A fuse drawer plugs in through a copper blade, 1.5 mm thick, that slides between two copper leaves. Each leaf is 0.6 mm thick and 15 mm wide. I need a part that squeezes the leaves onto the blade at mid-width, with 8 to 12 N on each, and presses both alike.

Measure from the blade's mid-plane and the leaves' centre line. With the blade in, the leaves are 2.7 mm over both. The part is pushed on from the left before the case closes.

Its pocket in the case is 5.4 mm long in the blade's direction and 5.8 mm high at the centre line, both narrowing by 0.6° a side, and ends 9.7 mm to the left. A rib stands 2.8 mm to the right.

The leaves carry 63 A and run warm for the life of the switch, and the force must not fade. Quantity: 100,000 a year.

Copper loses its spring force when warm, so the squeeze comes from a separate clip of hard 301 stainless, which the current doesn't need. It is a U of strip, 5 x 0.5 mm, open to the right. Nothing fixes it to the case, so it floats and shares its force equally between the leaves.

The free gap is 2.0 mm and the leaves open it to 2.7 mm. I estimate about 9 N a leaf, to be measured. The bow lies 9.1 mm from the pressing line, so the bending stress there is 9 × 9.1 / (5 × 0.5² / 6) ≈ 390 MPa, which hard 301 bears.

The bow passes the leaves' edges with about 1.2 mm to spare sideways. The lips flare to 3.7 mm, so the clip leads itself on from the side. They end short of the rib, and the pocket's end keeps the clip from working off again.

It is blanked and folded on a multi-slide. The strip's grain runs along the clip, so every bend crosses it and the hard steel doesn't crack.

CAD program (build123d, mm):

```python
"""Jaw spring. As formed: a clip that squeezes the leaves and carries no current."""

from build123d import *

JAW_SPRING_T = 0.5
JAW_SPRING_W = 5
JAW_SPRING_BEND = 2
JAW_SPRING_GAP = 1.8
JAW_SPRING_LIP = 2.5
JAW_SPRING_ARM = [(JAW_SPRING_LIP, 2.1), (0, (JAW_SPRING_GAP + JAW_SPRING_T) / 2), (-9.3, 3.05)]
JAW_SPRING_PATH = [*JAW_SPRING_ARM, *[(u, -v) for u, v in reversed(JAW_SPRING_ARM)]]
CORNER_R = 0.6


def strip_section(middle, thickness, bend):
    """Sheet bent along the corners of its middle line."""
    with BuildSketch() as section:
        with BuildLine():
            FilletPolyline(*middle, radius=bend + thickness / 2)
        trace(line_width=thickness)
    return section.sketch


def bent_strip(middle, thickness, bend, width, plane=Plane.YZ):
    extrude(plane * strip_section(middle, thickness, bend), width / 2, both=True)


def round_corners(piece, thickness):
    """Rounds the corners of a stamped outline."""
    fillet([e for e in piece.edges().filter_by(GeomType.LINE) if abs(e.length - thickness) < 1e-4], CORNER_R)


with BuildPart() as clip:
    bent_strip(JAW_SPRING_PATH, JAW_SPRING_T, JAW_SPRING_BEND, JAW_SPRING_W)
    round_corners(clip, JAW_SPRING_T)

result = clip.part
```
